Please design the middle one of three square telescoping tubes in a lifting column. Datum: its axis and lower edge.

- Inside runs a tube 95 mm wide, outside one with a 107 mm bore. Both have corners cut back 9 mm. Keep 1.5 mm of gap on every flat.
- Closed, the top plate lies 280 mm above the datum. Each neighbour travels 200 mm.
- Four guides sit in the bore's corners and four on the outer corners, on 6 mm pegs at 7.5 and 271.5 mm up. During assembly the neighbours' guides enter over the bore's upper edge and the outside of the foot.
- On each face, two M4 set screws press the inner guides, 18.5 mm either side of centre, 9 mm up.
- A carrier inside takes one M3 countersunk screw a face, on centre, 274.5 mm up.

A lean of 150 N m loads the guides with 2,340 N. Dry indoor use; 3,000 a year.

The two gaps settle the section: 104 mm outside and 98 mm inside, so the wall is 3 mm. With both outlines cut back 9 mm, the corner wall comes to 4.2 mm, and that is where the guides push.

A constant section in these numbers is an extrusion, in 6063-T6, sawn and anodised. At 279 mm long it stays 1 mm clear of the top plate and keeps 79 mm of overlap after 200 mm of travel.

All holes are drilled from outside. The eight peg holes go right through, with a slightly opened mouth. The M3 holes are countersunk to keep the heads within the 1.5 mm gap. The foot's outer edge and the bore's upper edge have 0.5 mm chamfers, so that the neighbours' guides enter without being shaved. Each face carries two fine lines.

The peg holes are the weak point: with the lean toward a corner, their edges may yield locally, which a load test must settle.

The part in CadQuery (millimetres):

```python
"""Middle tube."""

import math
import cadquery as cq

CLEARANCE = {3: 3.4, 4: 4.5, 5: 5.8}
SINK = {3: 5.8, 4: 8.4, 5: 10}
LEAD_IN = 0.5
OUTER = 113
MIDDLE = 104
CORNER = 9
WALL = 3
EDGE_R = 0.6
SKIRT_Z = 22  # lower edge of the outer and middle tubes
TUBE_TOP = 301  # of the middle and inner tubes, which leaves 79 of overlap at both joints when open
MIDDLE_L = TUBE_TOP - SKIRT_Z
INNER_LINES = 27
LINE_W, LINE_DEPTH = 1.2, 0.5
NOTCH_DEPTH = 9
GUIDE_H = 15
PEG_HOLE = 6
PEG_HOLE_SINK = 6.6
PAD_SCREWS = 46  # between the two screws on a face of the outer tube, 37 on this one; each presses one wing of a pad on the next tube, and takes up its wear
PAD_SCREW_UP, PAD_SCREW_SINK = 9, 4.8  # above the tube's edge; the hole's mouth
PAD_Z, SLIDER_Z = SKIRT_Z + GUIDE_H / 2, TUBE_TOP - GUIDE_H / 2
CARRIER_LUG = 7
LUG_Z = TUBE_TOP - NOTCH_DEPTH + 1
CARRIER_SCREW_Z = LUG_Z + CARRIER_LUG / 2
SIDES, CORNERS = (0, 90, 180, 270), (45, 135, 225, 315)


def on_face(width, side):
    """A workplane on a face of a tube, with its z pointing outward and its y up."""
    a = math.radians(side)
    out = cq.Vector(math.sin(a), -math.cos(a), 0)
    return cq.Workplane(cq.Plane(out * (width / 2), (math.cos(a), math.sin(a), 0), out))


def octagon(width, corner=CORNER):
    """A square with its corners cut back."""
    return cq.Sketch().rect(width, width).vertices().chamfer(corner).reset().vertices().fillet(EDGE_R).reset()


def tube_blank(width, wall, lines, length):
    """An extrusion with two fine lines a face."""
    bore = cq.Workplane("XY").placeSketch(octagon(width - 2 * wall)).extrude(length)
    blank = cq.Workplane("XY").placeSketch(octagon(width)).extrude(length).cut(bore)
    line = (
        cq.Workplane("XY")
        .polyline([(-LINE_W / 2, 0), (LINE_W / 2, 0), (0, LINE_DEPTH)])
        .close()
        .extrude(length)
    )
    for side in SIDES:
        for x in (-lines / 2, lines / 2):
            blank = blank.cut(line.translate((x, -width / 2, 0)).rotate((0, 0, 0), (0, 0, 1), side))
    return blank


def tube_with_lead_in(width, length):
    """The outline of a tube whose foot is chamfered to enter the pads."""
    return cq.Workplane("XY").placeSketch(octagon(width)).extrude(length).faces("<Z").edges().chamfer(LEAD_IN)


def bore_mouth(tube):
    """The upper edge of a tube's bore, where the sliders enter."""
    return tube.newObject(tube.faces(">Z").val().innerWires()[0].Edges())


PAD_SCREW_ACROSS = (PAD_SCREWS - (OUTER - MIDDLE)) / 2
PAD_SCREW_SPOTS = [(-PAD_SCREW_ACROSS, PAD_SCREW_UP), (PAD_SCREW_ACROSS, PAD_SCREW_UP)]
PEG_SPOTS = [(0, SLIDER_Z - SKIRT_Z), (0, PAD_Z - SKIRT_Z)]
CARRIER_SPOTS = [(0, CARRIER_SCREW_Z - SKIRT_Z)]

tube = tube_blank(MIDDLE, WALL, INNER_LINES, MIDDLE_L).intersect(tube_with_lead_in(MIDDLE, MIDDLE_L))
tube = bore_mouth(tube).chamfer(LEAD_IN)

for side in SIDES:
    face = on_face(MIDDLE, side)
    tube = (
        tube.copyWorkplane(face)
        .pushPoints(PAD_SCREW_SPOTS)
        .cskHole(4, PAD_SCREW_SINK, 90, 2 * WALL)
        .copyWorkplane(face)
        .pushPoints(CARRIER_SPOTS)
        .cskHole(CLEARANCE[3], SINK[3], 90, 2 * WALL)
    )

# the cut-back corners
for side in CORNERS:
    tube = (
        tube.copyWorkplane(on_face((MIDDLE - CORNER) * math.sqrt(2), side))
        .pushPoints(PEG_SPOTS)
        .cskHole(PEG_HOLE, PEG_HOLE_SINK, 90, 2 * WALL)
    )

result = tube
```
